Please design the large pulley that turns a robot's tool shaft. It sits on the end of a rotating nut; take the nut's end face as z 0, with z upward.

The nut is Ø39 with four M4 threads, 9 deep, on Ø30 at 45°. A Ø20 shaft runs through it. The belt has 5 mm pitch round teeth (HTD) and is 12 wide, with its middle at z 11; the pulley needs 48 teeth. The small pulley at the other end already guides the belt's edges. Round the nut lies its bearing's fixed ring, with its face at z -3. On it six screw heads, Ø7 on a Ø56 circle, stand up to z 1 and do not turn. Another pulley spins above from z 19.5.

Peak torque is 12 N m, in both directions, at up to 313 rpm with frequent reversals. We build 400 a year.

At 12 N m the belt pulls 12 / 0.0382 = 314 N, which 6061 carries easily, and frequent reversals ask for low inertia. So it is a light turned blank whose teeth are profiled on the mill; at this number no special cutter is needed.

A recess 2 mm deep fits over the nut's Ø39 end and centres the pulley. Its rim stays 1 mm above the fixed bearing ring. The hub there is only Ø45, so it turns inside the ring of fixed screw heads with 2 mm to spare. The teeth start at z 4, 3 mm above those heads, and end at z 18, below the pulley above.

The toothed face is 14 wide for a 12 mm belt and has no flanges, since the other pulley guides it. Inside, a Ø64 hollow leaves about 3.5 mm under the tooth grooves and takes in the four M4 heads. They clamp a 6 mm web; at Ø30 each transfers 12 / 0.015 / 4 = 200 N by friction. A Ø21 hole passes the shaft.

The part in CadQuery (millimetres):

```python
"""Spline pulley."""

import math
import cadquery as cq


def circle_of(count, diameter, first=0.0, centre=(0, 0)):
    """Points evenly spaced on a bolt circle."""
    return [polar(diameter / 2, first + 360 * k / count, centre) for k in range(count)]


def polar(radius, angle, centre=(0, 0)):
    return centre[0] + radius * math.cos(math.radians(angle)), centre[1] + radius * math.sin(math.radians(angle))


def belt(pitch, teeth, small, large):
    """A toothed belt on two pulleys: the large one's pitch radius, and the angle at which a tooth lies on it."""
    r1, r2 = small * pitch / math.tau, large * pitch / math.tau
    span = teeth * pitch / 3
    for _ in range(30):
        a = math.asin((r1 - r2) / span)
        span = (teeth * pitch - r1 * (math.pi + 2 * a) - r2 * (math.pi - 2 * a)) / (2 * math.cos(a))
    run = span * math.cos(a)
    return r2, math.degrees(math.pi / 2 - a - (pitch / 2 - run) / r2) % (360 / large)


CLEAR = 4.5  # M4
LEAD = 0.5  # lead-in chamfers
NUT_D = 39
SPLINE_NUT_TAPS = circle_of(4, 30, 45)
LAND, DEEP, ROOT, FLARE, TIP = 0.57, 2.16, 1.56, 6, 0.48  # HTD 5 groove
SPLINE_FACE = 261  # the nut's end face, where the part has its z 0; this and the belt's 272 are heights above the robot's mounting face
BELT_Z, BELT_WIDTH = 272, 12
COUNT = 48
SPLINE_HOLLOW = 64
PULLEY_HUB, PULLEY_PILOT, PULLEY_WEB, PULLEY_BORE = 45, 2, 6, 21


def groove_points(r):
    """Half of a pulley's groove that lies on the x axis: the centres of root and tip, and the ends of root, flank and tip."""
    along, across = cq.Vector(*polar(1, FLARE)), cq.Vector(*polar(1, FLARE + 90))
    root = cq.Vector(r - DEEP + ROOT, 0)
    beside = root + across * (ROOT + TIP)
    flank = math.sqrt(beside.dot(along) ** 2 + (r - TIP) ** 2 - beside.Length ** 2) - beside.dot(along)
    tip = beside + along * flank
    return root, tip, [root + across * ROOT, tip - across * TIP, tip.normalized() * r]


def toothed(pitch_radius, phase, z0, z1):
    """A pulley's toothed disc."""
    r = pitch_radius - LAND
    root, tip, (foot, shoulder, crest) = groove_points(r)
    round_mid = tip + ((shoulder - tip) + (crest - tip)).normalized() * TIP

    def at(point, angle, side=1):
        """A groove point turned to its place, on the upper (1) or lower (-1) side of the groove."""
        return polar(point.Length, angle + side * math.degrees(math.atan2(point.y, point.x)))

    outline = cq.Workplane("XY", origin=(0, 0, z0)).moveTo(*at(crest, phase, -1))
    for k in range(COUNT):
        angle = phase + 360 * k / COUNT
        outline = (
            outline
            .threePointArc(at(round_mid, angle, -1), at(shoulder, angle, -1))
            .lineTo(*at(foot, angle, -1))
            .threePointArc(polar(root.x - ROOT, angle), at(foot, angle))
            .lineTo(*at(shoulder, angle))
            .threePointArc(at(round_mid, angle), at(crest, angle))
            .threePointArc(polar(r, angle + 180 / COUNT), at(crest, angle + 360 / COUNT, -1))
        )
    return outline.close().extrude(z1 - z0)


def disc(d, z0, z1, at=((0, 0),)):
    """Cylinders between two heights."""
    return cq.Workplane("XY", origin=(0, 0, z0)).pushPoints(at).circle(d / 2).extrude(z1 - z0)


# From the nut's pulley face to the near and the far side of the teeth
middle = BELT_Z - SPLINE_FACE
near, far = middle - BELT_WIDTH / 2 - 1, middle + BELT_WIDTH / 2 + 1

# A bored seat with its lead-in
seat = (
    cq.Workplane("XZ")
    .polyline([
        (0, -PULLEY_PILOT),
        (NUT_D / 2 + LEAD, -PULLEY_PILOT),
        (NUT_D / 2, -PULLEY_PILOT + LEAD),
        (NUT_D / 2, 0),
        (0, 0),
    ])
    .close()
    .revolve(360, (0, 0), (0, 1))
)

pitch_radius, phase = belt(5, 65, 16, COUNT)
result = (
    toothed(pitch_radius, phase, near, far)
    .union(disc(PULLEY_HUB, -PULLEY_PILOT, near))
    .cut(disc(SPLINE_HOLLOW, PULLEY_WEB, far))
    .cut(disc(PULLEY_BORE, 0, PULLEY_WEB))
    .cut(seat)
    .cut(disc(CLEAR, 0, PULLEY_WEB, SPLINE_NUT_TAPS))
)
```
